- Clear draught cover over tubes in a block at 100 °C. Datum: hinge axis at mid-width, lid shut; y back, z up.
- Rests on a flat step at z 1.5, round a raised lip 85×57 and 4.5 high, centred at y −35.
- Must clear tube caps up to z 15.5 and a rod up to z 22; its own top stays below z 54.
- Turns about a steel pin 2.518 mm across, from x −45 to 41, which must not wander sideways.
- The housing's lugs, loose on that pin, fill x −45…−35.8, −21.7…6.7 and 20.8…32.7.
- Between the lugs, and beyond the last one, stand sills with an upright rear face at y −0.9, top at z −3.3, to serve as end stop between 95 and 110°.
- One finger opens it; it stays open unaided.
- Wiped with 70% ethanol.
- Yearly need: 3,000.

Acrylic would be clearer, but it crazes in ethanol and softens near 100 °C, so this is polycarbonate, injection moulded with 2 mm walls. At 90 x 62 mm outside it leaves 0.5 mm round the raised lip. Its height of 35 mm puts the roof 12.5 mm above the rod.

Three knuckles alternate with the lugs. Two of them each consist of two half shells, one open upward and one downward, which together enclose the pin, so the mould needs no sliding cores. The third is closed and reamed to 2.5 mm. It grips the pin with up to 0.018 mm, a strain of 0.7%; how that stands up to ethanol is to be tested.

Each knuckle has a flat heel that lies against the sill's face at 108°. The lid's weight, about 0.4 N, is then some 30 mm behind the pin and keeps it open. A bowed lip stands 3 mm out from the front wall for the finger, where about 0.2 N lifts the lid.

The part in FreeCAD (millimetres):

```python
"""Lid. Shut, about the hinge's axis; the pin's seat is reamed after moulding."""

import math
import FreeCAD as App
import Part
from FreeCAD import Vector

DRAFT = 1
BLOCK_Y = 37
STEP = 97.5
LID, LID_H, LID_WALL, LID_OPEN = (90, 62, 3), 35, 2, 108
HINGE_Y = 72
HINGE_Z = 96
BARREL_R = 3
HEEL = 5.2
KNUCKLES = [(-35.5, -22), (7, 20.5), (33, 42.5)]
PIN_SEAT = 2.5
PIN_FREE = 2.7


def rounded_rectangle(width, length, r, y, z):
    """A wire about (0, y) at height z."""
    a, b = width / 2, length / 2
    corners = [(a - r, b - r, 0), (r - a, b - r, 90), (r - a, r - b, 180), (a - r, r - b, 270)]
    arcs = [Part.makeCircle(r, Vector(cx, y + cy, z), Vector(0, 0, 1), start, start + 90)
            for cx, cy, start in corners]
    ends = [
        (Vector(r - a, y + b, z), Vector(a - r, y + b, z)),
        (Vector(-a, y + r - b, z), Vector(-a, y + b - r, z)),
        (Vector(a - r, y - b, z), Vector(r - a, y - b, z)),
        (Vector(a, y + b - r, z), Vector(a, y + r - b, z)),
    ]
    edges = []
    for arc, (end, start) in zip(arcs, ends):
        edges += [arc, Part.makeLine(start, end)]
    return Part.Wire(edges)


def tapered(size, z0, z1, y=0, inset=0, taper=DRAFT):
    """A rounded, drafted prism that has its size at z0."""
    width, length, r = size[0] - 2 * inset, size[1] - 2 * inset, max(size[2] - inset, 1)
    d = (z1 - z0) * math.tan(math.radians(taper))
    bottom = rounded_rectangle(width, length, r, y, z0)
    top = rounded_rectangle(width - 2 * d, length - 2 * d, r - d, y, z1)
    return Part.makeLoft([bottom, top], True, True)


def fillet_top(shape, z, r):
    return shape.makeFillet(r, [e for e in shape.Edges if abs(e.CenterOfMass.z - z) < 0.01])


def pin_bore(x0, x1, d=PIN_FREE):
    return Part.makeCylinder(d / 2, x1 - x0, Vector(x0, 0, 0), Vector(1, 0, 0))


def lid_room():
    z0 = STEP - HINGE_Z
    z1 = z0 + LID_H - LID_WALL
    room = tapered(LID, z0, z1, BLOCK_Y - HINGE_Y, inset=LID_WALL, taper=0.5)
    return fillet_top(room, z1, 0.5)


def knuckle(x0, x1, rim, back):
    """A barrel with its heel, and a web with two gussets; the ends have draft both ways from the rim."""
    half, web, high = (x1 - x0) / 2, 3.3, 10.5
    arc = Part.Arc(Vector(x0, -BARREL_R, 0), Vector(x0, 0, -BARREL_R), Vector(x0, BARREL_R, 0)).toShape()
    outline = [(BARREL_R, 0), (HEEL, (HEEL - BARREL_R) * math.tan(math.radians(LID_OPEN - 90))), (HEEL, rim),
               (1.2, web), (back + 0.6, high), (back - 1, high), (back - 1, rim), (-BARREL_R, rim), (-BARREL_R, 0)]
    lines = Part.makePolygon([Vector(x0, y, z) for y, z in outline])
    body = Part.Face(Part.Wire([arc] + lines.Edges)).extrude(Vector(x1 - x0, 0, 0))

    side = [(half - 0.1, -4), (half, rim), (half - 0.15, high + 1), (half - 1.2, high + 1), (half - 1.4, web)]
    side += [(-x, z) for x, z in reversed(side)]
    points = [Vector(x0 + half + x, -10, z) for x, z in side]
    ends = Part.Face(Part.makePolygon(points + points[:1])).extrude(Vector(0, 20, 0))
    return body.common(ends)


def half_bores(way):
    """The two wide knuckles are half shells in turn: open upward on the right (way 1), downward on the left (-1)."""
    r, (x0, x1) = PIN_FREE / 2, KNUCKLES[0]
    reach = (x1 - x0) / 2 + 1
    arc = Part.Arc(Vector(-reach, -r, 0), Vector(-reach, 0, -r), Vector(-reach, r, 0)).toShape()
    lines = Part.makePolygon([Vector(-reach, y, z) for y, z in [(r, 0), (r + 0.3, 12), (-r - 0.3, 12), (-r, 0)]])
    bore = Part.Face(Part.Wire([arc] + lines.Edges)).extrude(Vector(2 * reach, 0, 0))
    right = Part.makeBox(20, 10, 40, Vector(0, -5, -20)).rotated(Vector(0, 0, 0), Vector(0, 1, 0), -3)
    bore = bore.common(right).rotated(Vector(0, 0, 0), Vector(0, 1, 0), 90 - 90 * way)
    return [bore.translated(Vector(sum(ends) / 2, 0, 0)) for ends in KNUCKLES[:2]]


reamed = True

rim, back = STEP - HINGE_Z, BLOCK_Y + LID[1] / 2 - HINGE_Y
lid = tapered(LID, rim, rim + LID_H, BLOCK_Y - HINGE_Y, taper=0.5)
lid = fillet_top(lid, rim + LID_H, 2)

# finger lip
left = Vector(-13, back - LID[1] + 1, rim)
right = Vector(13, back - LID[1] + 1, rim)
bow = Part.Arc(left, Vector(0, back - LID[1] - 3, rim), right).toShape()
lip = Part.Face(Part.Wire([bow, Part.makeLine(right, left)])).extrude(Vector(0, 0, 1.5))

lid = lid.multiFuse([lip] + [knuckle(x0, x1, rim, back) for x0, x1 in KNUCKLES]).removeSplitter()
lid = lid.cut(lid_room())
for way in (1, -1):
    lid = lid.cut(half_bores(way))
if reamed:
    lid = lid.cut(pin_bore(*KNUCKLES[-1], PIN_SEAT))

result = lid.removeSplitter()
Part.show(result)
```
